Carries the safety bumper at one end of a delivery robot.

- Datum: the end faces of two steel frame posts, each 25.4 mm wide, centred 195 mm either side of the middle. Heights are from the bumper's middle.
- The bumper's plastic hood has its flat inner face 101 mm in front of the posts.
- A sheet cover 398 mm wide lies across the posts, 2 to 14 mm in front of their end faces, over the bracket's whole height. The bracket must clear its sides.
- Four M6 screws come through the hood, 150 mm either side and 16 mm above and below the middle. Only the front is open to a spanner.
- The bumper's 4 mm lead passes through a 12 mm hole in the hood's middle.
- At one end of the robot, a steel tab 64 mm wide is welded behind the front face, 22 to 27 mm below the middle.
- Load: 540 N pushed in through the four screws.
- Height: 90 mm at most.
- 20 a year, no press tools.

One strip bent into a U reaches from post to post with two short welds. It is 3.04 mm mild steel, laser cut, 60 mm high, with legs 101 mm deep. At 408 mm outside width, the legs' edges land on the posts' end faces, and the 402 mm between the legs leaves the cover 2 mm on each side. The height just takes in the tab's weld 27 mm below the middle.

The push sets the thickness. Each screw pair takes 270 N, 52.5 mm from a leg, so 14.2 N m. Across the two 8.7 mm holes the strip has 65.6 mm³ left, which gives 216 MPa even if the corners give no help. The next thinner sheet, 2.28 mm, would reach 384 MPa and yield.

The back can't be reached with a spanner, so the four holes take pressed-in M6 nuts. A 12 mm hole in the middle passes the lead.

CAD program (CadQuery, mm):

```python
"""Bumper bracket. x points outward from the robot's middle, and the posts' end faces lie at x = 712; z = 0 is the bumper's middle."""

import cadquery as cq

BRACKET_T = 3.04
CLINCH_NUTS = {4: (5.4, 7.9, 2), 6: (8.7, 11, 4)}  # thread: hole, body, height
WALL = 3
HOOD_X = 816  # face of the hood behind the bumper
BUMPER_SCREWS = [(y, z) for y in (-150, 150) for z in (-16, 16)]
FRAME_X = 712
BRACKET_H, BRACKET_Y = 60, 204


def block(length, width, radius):
    """A block outward from the posts' end faces, with its two outer upright edges rounded."""
    return (
        cq.Workplane("XY", origin=(FRAME_X, 0, 0))
        .box(length, width, BRACKET_H, centered=(False, True, True))
        .edges("|Z and >X")
        .fillet(radius)
    )


half, x = BRACKET_Y, HOOD_X - WALL
bracket = block(x - FRAME_X, 2 * half, 2 * BRACKET_T).cut(
    block(x - FRAME_X - BRACKET_T, 2 * (half - BRACKET_T), BRACKET_T)
)
bracket = (
    bracket.faces(">X")
    .workplane(origin=(x, 0, 0))
    .hole(12)
    .pushPoints(BUMPER_SCREWS)
    .hole(CLINCH_NUTS[6][0])
)

result = bracket
```
